A valve spool is centred by one coil spring held between two identical holders that slide on its 8 mm tail, so 100,000 holders are needed a year. With the outer seating faces of the pair 17 mm apart at rest and 14.3 at full stroke, the spring (13.5 mm outside, 11.3 inside) needs 13 mm between the holders at rest and presses with 20 to 24 N. Each seating face may rest on a fixed seat with an opening of up to 13.2 mm in a 15.5 mm room, and is also pushed at its centre by a 9.4 mm shoulder or a 12 mm clip.

The spring's 13 mm out of 17 leaves 2 mm for each flange. The flange is 15 mm across: it clears the 15.5 mm room and overlaps the 13.2 mm opening by 0.9 mm. The 8.4 mm hole slides on the tail and still leaves a 0.5 mm ring for the 9.4 mm shoulder to push on.

A sleeve of 10.8 mm keeps the spring central with 0.25 mm a side. The holder is 6.5 mm long overall, so the two sleeves are still 1.3 mm apart at full stroke.

Acetal slides well on the metal tail and moulds in a straight pull, with 1 degree of draft on sleeve and hole. The gate enters on a flat in the flange's rim, 7 mm from the axis, so its scar cannot rub in the room and the flat still covers the seat.

The model, in OpenSCAD:

```openscad
// Spring holder.

$fn = 96;

holder_d = 15;
holder_bore = 8.4;
holder_l = 6.5;
flange_t = 2;
sleeve_d = 10.8;
gate_flat = 7;  // from the axis to the flat that keeps the gate's scar off the housing
mould_draft = 1;

eps = 0.01;

module flange() {
    difference() {
        cylinder(h = flange_t, d = holder_d);
        translate([gate_flat, -holder_d / 2, -eps])
            cube([holder_d, holder_d, flange_t + 2 * eps]);
    }
}

module sleeve() {
    sleeve_l = holder_l - flange_t;
    translate([0, 0, flange_t])
        cylinder(h = sleeve_l,
                 r1 = sleeve_d / 2,
                 r2 = sleeve_d / 2 - sleeve_l * tan(mould_draft));
}

// widens towards the top
module bore() {
    translate([0, 0, -eps])
        cylinder(h = holder_l + 2 * eps,
                 r1 = holder_bore / 2 - eps * tan(mould_draft),
                 r2 = holder_bore / 2 + (holder_l + eps) * tan(mould_draft));
}

difference() {
    union() {
        flange();
        sleeve();
    }
    bore();
}
```
